- Job: wraps the back of the lower shank and ties it to a single upright on the outer side of the leg.
- Datum: the centre of the carrier's four bosses, on the outer side.
- Bosses: 9 mm across, 8 mm ahead and behind, 11 mm above and below. M4 screws come through them from outside, and nothing can be held on the leg's side while they are tightened.
- Leg with its foam lining: up to 80 mm across. The front must stay open.
- A strap is riveted to the middle of the back by two 3 mm rivets, 5 mm above and below.
- A cable clip needs one 3 mm rivet on the outer rear corner, 8 mm above the middle.
- Load: 70 N fore or aft at the leg's centre, 43 mm inward from the bosses, at every step.
- Sweat. 30 a year.

The shell is a curved cantilever, held on one side only. It is 7075 aluminium sheet, 3 mm thick and 42 mm high, laser-cut with all its holes and then rolled.

The weakest section runs through two screw holes, where 31.2 mm of height is left. In 1.5 mm sheet it would see 70 x 43 / (31.2 x 1.5² / 6) = 257 MPa, about half the yield strength. But the load comes back at every step, and 7075-T6 endures only about 160 MPa in the long run, so so thin a shell could crack at these holes. In 3 mm sheet it sees 70 x 43 / (31.2 x 3² / 6) = 64 MPa. The edge of a hole can see twice that, about 130 MPa, which leaves some room for what anodising takes from the endurance; in 2.5 mm sheet the edge could see 185 MPa.

The outside is the same as with 1.5 mm sheet, and the extra thickness lies inward. The carrier's designer is asked to sink the screw heads 1.5 mm deeper, the strap's and the clip's to take rivets 1.5 mm longer, and the lining's to cut the foam 5 mm shorter.

Two bends of 38 mm inside radius and a 6 mm flat between them give 82 mm inside, enough for the lined leg. One thickness and one bend radius suit the rolls. The edges end 15 mm ahead of the datum on the outer side and 12 mm on the inner, so the leg enters from the front.

The four screw holes are 5.4 mm, for clinch nuts, so the screws can be turned from outside; in sheet this hard their grip is to be tested. Tumbling rounds the edges next to the leg. The rolled shell is then anodised against sweat, before the nuts are pressed in.

The model, in build123d:

```python
"""Lower shell. The origin is 41 mm inward from the centre of the bosses; X points forward, Y toward the other leg and Z up."""

from math import copysign, degrees, radians
from typing import NamedTuple
from build123d import *

DOWN = (Align.CENTER, Align.CENTER, Align.MAX)


class Holes(NamedTuple):
    """A pattern of like holes. Each place is a mouth, with its -Z pointing into the piece."""
    places: list
    d: float
    depth: float
    tap: float = 0
    thread: float = 0
    sink: float = 0
    counterbore: tuple = ()
    reamed: bool = False
    pointed: bool = False  # it ends in the drill's cone


def both_sides(*points):
    return [(side * x, y) for x, y in points for side in (1, -1)]


CORNER_R = 2.5
LOWER_CLAMPS = (113, 136)
CUFF_FRONT = 15
CUFF_REAR = 13
CUFF_BOLT_X = 8
CLINCH_SHANK = (5.4, 0.9)
RIVET_D = 3
RIVET_Z = (-5, 5)


class Cuff(NamedTuple):
    """Sizes of a whole cuff. The shell uses height, bolts, and those from shell_r to medial; the rest are for the cuff's other pieces."""
    height: float          # middle, from the ankle axis
    carrier_y: tuple
    carrier_t: float
    clamps: tuple
    bolts: tuple           # from the ankle axis
    shell_r: float         # outside, at both rear corners
    shell_h: float
    shell_t: float
    back_flat: float       # widens the shell
    medial: float          # how far forward the shell reaches on the far side
    flap_r: float          # outside
    flap_h: float
    flap_drop: float
    flap_angle: float
    flap_corner: float
    strap_w: float
    fold_angle: float
    front_flat: float
    tongue: tuple          # the anchor's foot: angle of its tip, width there, angle of its rivets
    shin: tuple            # the shin pad: height, rise, angle to each side


LOWER_CUFF = Cuff(101, (83, 143), 16, LOWER_CLAMPS, (90, 112), 41, 42, 3, 6, 12, 38, 40, 1, 45, 4, 25, 40, 14, (2, 33, 13), (68, 16, 33))
CUFF_CLIP_RIVET = 38
CUFF_CLIP_Z = 8


def drill(*patterns):
    """Cuts patterns of holes into the piece that is being built."""
    for holes in patterns:
        with Locations(*holes.places):
            Cylinder(holes.d / 2, holes.depth, align=DOWN, mode=Mode.SUBTRACT)
            if holes.tap:
                Cylinder(holes.tap / 2, holes.thread, align=DOWN, mode=Mode.SUBTRACT)
            if holes.sink:
                Cone(holes.d / 2, holes.sink / 2, (holes.sink - holes.d) / 2, align=DOWN, mode=Mode.SUBTRACT)
            if holes.counterbore:
                Cylinder(holes.counterbore[0] / 2, holes.counterbore[1], align=DOWN, mode=Mode.SUBTRACT)
            if holes.pointed:
                with Locations((0, 0, -holes.depth)):
                    Cone(0, holes.d / 2, 0.3 * holes.d, align=DOWN, mode=Mode.SUBTRACT)


class Strip(NamedTuple):
    """Sheet that is bent about Z. Its path follows the middle of the sheet: a flat is a length, a bend is (angle to the left, inside radius)."""
    start: tuple
    heading: float
    thickness: float
    width: float
    path: list
    holes: list = []       # distance along the path, height, diameter
    corner: float = 0
    tab: tuple = ()        # the start of its path, and by how much that is cut down from above

    def length(self, step):
        return radians(abs(step[0])) * (step[1] + self.thickness / 2) if isinstance(step, tuple) else step

    def station(self, steps, part=0):
        """The distance along the path to the end of so many steps, and a part of the next."""
        return sum(map(self.length, self.path[:steps])) + (part and part * self.length(self.path[steps]))

    def at(self, distance):
        """The place that far along the path: X runs on, Y points to the left."""
        place = Pos(*self.start) * Rot(0, 0, self.heading)
        for step in self.path:
            run = max(min(distance, self.length(step)), 0)
            if isinstance(step, tuple):
                radius = copysign(step[1] + self.thickness / 2, step[0])
                place = place * Pos(0, radius) * Rot(0, 0, degrees(run / radius)) * Pos(0, -radius)
            else:
                place = place * Pos(run, 0)
            distance -= run
        return place

    def mouths(self, side, holes=None):
        """The mouths of its holes on the left (1) or right (-1) face."""
        return [self.at(s) * Pos(0, side * self.thickness / 2, z) * Rot(-90 * side, 0, 0) for s, z, _ in holes or self.holes]


def make_strip(strip):
    def edge(side, steps, part=0):
        return (strip.at(strip.station(steps, part)) * Pos(0, side * strip.thickness / 2)).position

    count = len(strip.path)
    with BuildPart() as piece:
        with BuildSketch():
            with BuildLine():
                for side in (1, -1):
                    for k, step in enumerate(strip.path):
                        if isinstance(step, tuple):
                            ThreePointArc(edge(side, k), edge(side, k, 0.5), edge(side, k + 1))
                        else:
                            Line(edge(side, k), edge(side, k + 1))
                for k in (0, count):
                    Line(edge(1, k), edge(-1, k))
            make_face()
        extrude(amount=strip.width / 2, both=True)
        ends = [strip.at(strip.station(k)) * Pos(0, 0, side * strip.width / 2) for k in (0, count) for side in (1, -1)]
        if strip.tab:
            path, drop = strip.tab
            add(Pos(0, 0, strip.width / 2) * make_strip(Strip(strip.start, strip.heading, strip.thickness, 2 * drop, path)), mode=Mode.SUBTRACT)
            ends = [ends[0] * Pos(0, 0, -drop), strip.at(sum(map(strip.length, path))) * Pos(0, 0, strip.width / 2), *ends[1:]]
        if strip.corner:
            fillet([piece.edges().sort_by_distance(end.position)[0] for end in ends], strip.corner)
        for mouth, (_, _, d) in zip(strip.mouths(1), strip.holes):
            drill(Holes([mouth * Pos(0, 0, 1)], d, strip.thickness + 2))
    return piece.part


def cuff_bolts(cuff):
    return both_sides(*[(CUFF_BOLT_X, y) for y in cuff.bolts])


def round_calf(cuff, inset):
    """The path of the shell, or of what lines it."""
    bend = (-90, cuff.shell_r - inset)
    return [CUFF_FRONT + CUFF_REAR, bend, cuff.back_flat, bend, CUFF_REAR + cuff.medial]


def shell_strip(cuff):
    strip = Strip((CUFF_FRONT, cuff.shell_t / 2 - cuff.shell_r), 180, cuff.shell_t, cuff.shell_h, round_calf(cuff, cuff.shell_t), corner=CORNER_R)
    holes = [(CUFF_FRONT - x, y - cuff.height, CLINCH_SHANK[0]) for x, y in cuff_bolts(cuff)]
    holes += [(strip.station(2, 0.5), z, RIVET_D + 0.2) for z in RIVET_Z]
    if cuff is LOWER_CUFF:
        holes.append((strip.station(1, CUFF_CLIP_RIVET / 90), CUFF_CLIP_Z, RIVET_D + 0.2))
    return strip._replace(holes=holes)


strip = shell_strip(LOWER_CUFF)

def edge(side, steps, part=0):
    return (strip.at(strip.station(steps, part)) * Pos(0, side * strip.thickness / 2)).position

count = len(strip.path)
with BuildPart() as piece:
    with BuildSketch():
        with BuildLine():
            for side in (1, -1):
                for k, step in enumerate(strip.path):
                    if isinstance(step, tuple):
                        ThreePointArc(edge(side, k), edge(side, k, 0.5), edge(side, k + 1))
                    else:
                        Line(edge(side, k), edge(side, k + 1))
            for k in (0, count):
                Line(edge(1, k), edge(-1, k))
        make_face()
    extrude(amount=strip.width / 2, both=True)
    ends = [strip.at(strip.station(k)) * Pos(0, 0, side * strip.width / 2) for k in (0, count) for side in (1, -1)]
    if strip.tab:
        path, drop = strip.tab
        add(Pos(0, 0, strip.width / 2) * make_strip(Strip(strip.start, strip.heading, strip.thickness, 2 * drop, path)), mode=Mode.SUBTRACT)
        ends = [ends[0] * Pos(0, 0, -drop), strip.at(sum(map(strip.length, path))) * Pos(0, 0, strip.width / 2), *ends[1:]]
    if strip.corner:
        fillet([piece.edges().sort_by_distance(end.position)[0] for end in ends], strip.corner)
    for mouth, (_, _, d) in zip(strip.mouths(1), strip.holes):
        drill(Holes([mouth * Pos(0, 0, 1)], d, strip.thickness + 2))

result = piece.part
```
